In a small two-finger gripper, an actuator's rod pushes this part to and fro, and two struts carry the push on to the fingers.
- Rod: on the centreline, ending in an M3 stud 6 mm long. It pushes with 180 N, 200 N at most, over 16 mm.
- Struts: one on each side, on steel pins of 3 mm whose axes lie 5 mm either side of the rod's axis, square to it. The pins are fixed in the struts and turn here.
- Each strut ends in a fork with a 6.2 mm gap, clear to 7.5 mm from the pin's axis.
- The largest force along a strut is about 130 N.
- No regular greasing; some kitchen splashes.
- 1,000 a year.

Steel pins turn here without regular grease, so I take brass C360, which runs well against steel and cuts cleanly. The shape is a plain round-ended bar, 17 × 7 × 6 mm, milled and reamed.

The 6 mm thickness fills the forks' 6.2 mm gap and keeps the struts from wandering sideways. The pin holes are reamed to 3.03 mm for a running fit. Under 130 N each bears 130 / (3 × 6) = 7 MPa, which is light for brass.

The M3 thread goes right through the 7 mm height, so the whole 6 mm stud is engaged. About 2 mm of metal is left between the thread and each pin hole. The rounded ends follow the pins at 3.5 mm radius, so they swing clear in the forks.

The part in CadQuery (millimetres):

```python
"""Crosshead."""

import cadquery as cq

PIN = 3
TONGUE = 6
CROSSHEAD_PIN = 5
CROSSHEAD_H = 7
ROD = 3

# A round-ended bar along x, with reamed holes for the pins
crosshead = (
    cq.Workplane("XY")
    .slot2D(2 * CROSSHEAD_PIN + CROSSHEAD_H, CROSSHEAD_H)
    .extrude(TONGUE / 2, both=True)
    .faces(">Z")
    .workplane(origin=(0, 0, 0))
    .pushPoints([(-CROSSHEAD_PIN, 0), (CROSSHEAD_PIN, 0)])
    .hole(PIN + 0.03)
)

# The tapped hole for the rod, across the bar
rod = cq.Workplane("XZ").circle(ROD / 2).extrude(CROSSHEAD_H, both=True)

result = crosshead.cut(rod)
```
